Please design the rail that joins the front and rear corner posts at the foot of a switchgear cabinet. The same piece should serve left and right, turned end for end: 1200 a year for 600 cabinets.

From the frame's outer front bottom corner, the posts' sides end 45.5 mm back, and again 45.5 mm from the rear of the 800 mm frame. A bracket inside each corner, 40 high and 4 thick, lies 2 mm in from the outside and reaches 92 mm along. It is tapped M8 at 75 mm from the frame's end, 25 up.

The floor plate rests 50 up and is screwed down 30 in, 300 back. A middle post stands at the same level, its 5.5 thread-forming screw 10 in, 460 back.

When the 600 kg cabinet is lifted, assume that half of it hangs on this rail at the middle post: 600 x 9.81 / 2 = 2940 N. The rail is used indoors.

A C-section, 50 mm high and 40 deep, suits all its neighbours: its side lies flush with the posts, its upper flange carries floor and middle post, and the corner brackets fit between its flanges. It is punched and folded from 2 mm galvanised steel, so it needs no coating.

- At 706 mm long it leaves 1.5 mm to each post, and overlaps each bracket by 45 mm.
- One 9 mm hole at each end takes the M8 screw.
- The upper flange has 4.4 mm pilots every 25 mm, 30 mm in, for the floor.
- The middle post's pilot is punched twice, 460 mm from either end of the frame, so one rail fits both sides.

The load hangs 385 and 265 mm from the end screws. With a section modulus of about 4000 mm³ beside the pilot, that gives 2940 x 385 x 265 / 650 / 4000 = 115 MPa. It is a cautious figure, as the middle post is also held at its top.

CAD program (OpenSCAD, mm):

```openscad
// Base side rail.

$fn = 96;

D = 800;
T = 2;
PILOT = 4.4;
M8_CLEAR = 9;
WEB = 50;
FLANGE = 40;
GRID = 25;
GRID_LINE = 30;
SIDE_RAIL_SCREW = 75;
RAIL_END = 47;
MID_Y = 460;
MID_TAB = 10;
GRID_LENGTH = 600;
eps = 0.1;

module rounded(size, r) {
    offset(r = r) offset(delta = -r) square(size);
}

// The section of the bent strip, drawn in (x, z): inner bend radius T, outer 2 * T.
module channel() {
    intersection() {
        square([FLANGE, WEB]);
        difference() {
            rounded([2 * FLANGE, WEB], 2 * T);
            translate([T, T]) rounded([2 * FLANGE, WEB - 2 * T], T);
        }
    }
}

// A pilot hole through the top flange.
module pilot(x, y) {
    translate([x, y, WEB - T - eps])
        cylinder(d = PILOT, h = T + 2 * eps);
}

module rail() {
    difference() {
        translate([0, D - RAIL_END, 0])
            rotate([90, 0, 0])
                linear_extrude(height = D - 2 * RAIL_END)
                    channel();

        for (y = [SIDE_RAIL_SCREW, D - SIDE_RAIL_SCREW])
            translate([-eps, y, WEB / 2])
                rotate([0, 90, 0])
                    cylinder(d = M8_CLEAR, h = T + 2 * eps);

        for (k = [0 : GRID_LENGTH / GRID])
            pilot(GRID_LINE, (D - GRID_LENGTH) / 2 + k * GRID);

        for (y = [MID_Y, D - MID_Y])
            pilot(MID_TAB, y);
    }
}

rail();
```
